- Carries a small quadcopter's battery on one face and its flight board under the other. Datum: centre of the frame's flat face, z toward the battery, nose at −y.
- The battery side must lie at z = 7.
- Frame: 1.7 mm thread-forming screws come up at (±11, ±22), their tips at z = 5.4. Slots 1.9 × 3.3 mm, 3 mm deep, lie at (±12.2, ±9).
- At the front screws a camera holder's foot, 1.6 mm thick, lies between frame and tray.
- Board: 22 × 32.5 mm, its corners cut off 2 mm at 45°, centred at y = 4, its back at z = 4.1 on 1.5 mm foam.
- Battery loop, centred at y = 0: two keys, 2 × 8.6 mm and 1.1 mm deep, at x = ±9.25. A hard landing brings 6 N there, or 10 N at the tail edge.
- Foam block 15 × 7.6 mm under the battery, centred at y = 0.55, its base at z = 6.6.
- Adhesive tape is wound round tray and frame, fore and aft of the loop.
- 40 a year.

The board's foam starts at z = 5.6, so the deck can be 1.4 mm thick. Everything else rises from one side of it, which makes an easy ABS filament print with the deck on the bed.

Four 4 mm posts take the screws in 1.3 mm pilots, drilled to size afterwards. The front pair is 1.6 mm shorter, to clamp the holder's foot. Four legs at y = ±9 stand close to the loop, and their 3 × 1.6 mm tenons locate the tray.

With 6 N midway between the legs, the bending moment is 6 × 18 / 4 = 27 N mm. Even if the deck were only 1.0 mm thick over the 21.4 mm of width that the key slots leave, that is 7.6 MPa.

Skirts 1.6 mm thick stiffen the long edges and the tail, where 10 N over 18 mm gives 45 / 5.6 = 8 MPa. The side skirts stand 22.8 mm apart, so the board clears them by 0.4 mm a side. The foam's bed is sunk 0.4 mm.

The part in CadQuery (millimetres):

```python
"""Tray. Here z = 0 is the deck's battery side, which is z = 7 from the frame's flat face.

PLATE_Z, DECK_Z, SCREW_Z and PILOT_END are heights over the bench, with the craft lying on its propeller hubs.
"""

import cadquery as cq

FIT = 0.3  # play of a print against its neighbour
LEAD_IN = 0.3
PLATE_Z = 27.5  # the plate's flat face
PLATE_T = 3
DECK_Z = 34.5
DECK_W, DECK_L, DECK_T = 26, 48, 1.4
POST_D = 4
POST_X, POST_Y = (DECK_W - POST_D) / 2, (DECK_L - POST_D) / 2
POST_H = DECK_Z - PLATE_Z
FOOT_T = 1.6  # the camera holder's foot
SKIRT_T, SKIRT_H = 1.6, 4.6  # stiffen the deck, inside the tape bands and across its tail
LEG_Y, LEG_L = 9, 5  # four legs carry the deck beside the loop
TENON_L, TENON_H = 3, 2  # on each leg: locate the tray in the frame
SCREW_L = 7
SCREW_HEAD_H = 1.4
PILOT_D = 1.3
SCREW_Z = PLATE_Z - PLATE_T + SCREW_HEAD_H  # under its sunk head
PILOT_END = SCREW_Z + SCREW_L + 0.5
LOOP_L = 8.6
LOOP_OPENING_W = 18.5
KEY_W = 2
GRIP_W = 15
GRIP_L = 7.6
GRIP_Y, GRIP_SUNK = 0.55, 0.4  # its bed in the deck

skirt = POST_Y - POST_D / 2 - LEG_Y
tray = cq.Workplane("XY").rect(DECK_W, DECK_L).extrude(-POST_H).edges("|Z").fillet(POST_D / 2)

under_deck = cq.Workplane("XY", origin=(0, 0, -DECK_T))
room = (  # leaves four posts
    under_deck.rect(2 * DECK_W, DECK_L - 2 * POST_D)
    .extrude(-POST_H)
    .union(under_deck.rect(DECK_W - 2 * POST_D, 2 * DECK_L).extrude(-POST_H))
    .edges("|Z")
    .edges(cq.selectors.BoxSelector((-DECK_W / 2, -DECK_L / 2, -2 * POST_H), (DECK_W / 2, DECK_L / 2, 0)))
    .fillet(POST_D / 2 - 0.5)
)
tray = tray.cut(room)

# takes the camera holder's foot
foot = cq.Workplane("XY", origin=(0, -POST_Y, -POST_H)).rect(DECK_W, POST_D).extrude(FOOT_T)
tray = tray.cut(foot)

side_skirts = (
    under_deck.rarray(DECK_W - SKIRT_T, 2 * LEG_Y + skirt, 2, 2)
    .rect(SKIRT_T, skirt)
    .extrude(DECK_T - SKIRT_H)
)
tail_skirt = (
    under_deck.center(0, (DECK_L - SKIRT_T) / 2)
    .rect(DECK_W - 2 * POST_D, SKIRT_T)
    .extrude(DECK_T - SKIRT_H)
)
tray = tray.union(side_skirts).union(tail_skirt)

leg_places = cq.Workplane("XY").rarray(DECK_W - SKIRT_T, 2 * LEG_Y, 2, 2)
legs = leg_places.rect(SKIRT_T, LEG_L).extrude(-POST_H)
tenons = leg_places.rect(SKIRT_T, TENON_L).extrude(-(POST_H + TENON_H))
tray = tray.union(legs).union(tenons)
tray = tray.faces("<Z").edges().chamfer(LEAD_IN)

keys = (  # take the loop's keys
    cq.Workplane("XY")
    .pushPoints([(-LOOP_OPENING_W / 2, 0), (LOOP_OPENING_W / 2, 0)])
    .rect(KEY_W + FIT, LOOP_L + FIT)
    .extrude(-DECK_T)
)
grip = cq.Workplane("XY").center(0, GRIP_Y).rect(GRIP_W + FIT, GRIP_L + FIT).extrude(-GRIP_SUNK)
pilots = (
    cq.Workplane("XY", origin=(0, 0, PILOT_END - DECK_Z))
    .rarray(2 * POST_X, 2 * POST_Y, 2, 2)
    .circle(PILOT_D / 2)
    .extrude(-POST_H)
)
tray = tray.cut(keys).cut(grip).cut(pilots)

result = tray
```
